A camera head turns endlessly under a tunnel robot. The neck is the fixed part that holds its spindle's bearings and keeps water out of them.

Heights count from the underside of the base it is bolted to, upwards positive. The base measures 120 x 90 mm, but only 108 x 78 mm at its underside, where a light band surrounds it. It has a 52 mm bore in its middle and M5 threads at (±48, ±32), reached from below. The spindle needs two 30 x 42 x 7 bearings, at -17 to -10 and +7 to +14 mm, and a 35 x 47 x 7 shaft seal at -26 to -19 mm. Its 58 mm flange turns with its upper face at -27 mm, and the turning head's top lies at -32 mm. Only its camera pods, from 55 mm off the axis outwards, swing up higher, to -6 mm.

The head weighs 55 N with its equipment. Hitting the rail's end buffer adds 450 N sideways, 94 mm below the base. Water drips down the outside. One per robot, 120 a year.

Both bearings must share one axis, so I bore a single 42 mm seat from above, 31 mm deep, in one set-up. It ends on a 2 mm ledge with a 38.5 mm hole. The lower bearing's outer ring rests on that ledge, which therefore carries the head's weight.

The piece is milled from aluminium 6061 and powder-coated. The boss, the flange's upper face and the bearing and seal seats are masked and stay bare: 0.06 mm of powder would make the boss 52.07 mm, too big for the base's bore. A 51.95 mm boss rises 14 mm into the base, centres the neck and holds the upper bearing. The 5 mm flange is 116 x 86 mm, with four countersunk M5 holes. Below it the body is 78 mm square, which leaves 3.4 mm between its sides and the screw heads, so a key passes.

From below come the 47 mm seal seat and, under it, a 60 mm recess, 4 mm deep. The spindle's flange turns in that recess with 1 mm of gap all round: a labyrinth that keeps drips off the seal. The body ends at -30 mm, 2 mm above the head.

CAD program (CadQuery, mm):

```python
"""Neck. The underside of the base, from which the brief counts heights, lies at z = -26 here."""

import cadquery as cq

LEAD_IN = 0.5
SNUG = -0.01
BASE_L = 120
BASE_W = 90
BASE_R = 10
BAND_BOTTOM = -26
FLANGE_SCREW = (48, 32)
NECK, NECK_R, NECK_BOTTOM, FLANGE_T, FLANGE_INSET, NECK_BOSS = 78, 6, -56, 5, 2, 52
PAN_SEAL_Z = -52
PAN_BEARING_ZS = (-43, -19)
SPINDLE_FLANGE = 58
CLEARANCE = {1.6: 1.8, 3: 3.4, 4: 4.5, 5: 5.5, 6: 6.6, 8: 9}


def rounded_block(length, width, r, z0, z1):
    return (
        cq.Workplane("XY", origin=(0, 0, z0))
        .rect(length, width)
        .extrude(z1 - z0)
        .edges("|Z")
        .fillet(r)
    )


NECK_TOP = PAN_BEARING_ZS[1] + 7
FLANGE_BOTTOM = BAND_BOTTOM - FLANGE_T

flange = rounded_block(
    BASE_L - 2 * FLANGE_INSET, BASE_W - 2 * FLANGE_INSET, BASE_R - FLANGE_INSET, FLANGE_BOTTOM, BAND_BOTTOM
)
boss = (
    cq.Workplane("XY", origin=(0, 0, BAND_BOTTOM))
    .circle((NECK_BOSS - 0.05) / 2)
    .extrude(NECK_TOP - BAND_BOTTOM)
    .faces(">Z")
    .edges()
    .chamfer(LEAD_IN)
)

bearing_r = (42 + SNUG) / 2
bore_r = 38.5 / 2
labyrinth_r = (SPINDLE_FLANGE + 2) / 2
seal_r = 47 / 2
bore = (
    cq.Workplane("XZ")
    .polyline(
        [
            (0, NECK_BOTTOM),
            # labyrinth
            (labyrinth_r, NECK_BOTTOM),
            (labyrinth_r, PAN_SEAL_Z),
            (seal_r + LEAD_IN, PAN_SEAL_Z),
            (seal_r, PAN_SEAL_Z + LEAD_IN),
            (seal_r, PAN_SEAL_Z + 7),
            (bore_r, PAN_SEAL_Z + 7),
            (bore_r, PAN_BEARING_ZS[0]),
            # two bearings 6806
            (bearing_r, PAN_BEARING_ZS[0]),
            (bearing_r, NECK_TOP - LEAD_IN),
            (bearing_r + LEAD_IN, NECK_TOP),
            (0, NECK_TOP),
        ]
    )
    .close()
    .revolve(360, (0, 0, 0), (0, 1, 0))
)

neck = (
    flange.union(rounded_block(NECK, NECK, NECK_R, NECK_BOTTOM, BAND_BOTTOM))
    .union(boss)
    .cut(bore)
)

# Holes for ISO 10642 screws, countersunk from below
underside = cq.Workplane(cq.Plane(origin=(0, 0, FLANGE_BOTTOM), xDir=(1, 0, 0), normal=(0, 0, -1)))
neck = (
    neck.copyWorkplane(underside)
    .rarray(2 * FLANGE_SCREW[0], 2 * FLANGE_SCREW[1], 2, 2)
    .cskHole(CLEARANCE[5], 2.24 * 5, 90)
)

result = neck
```
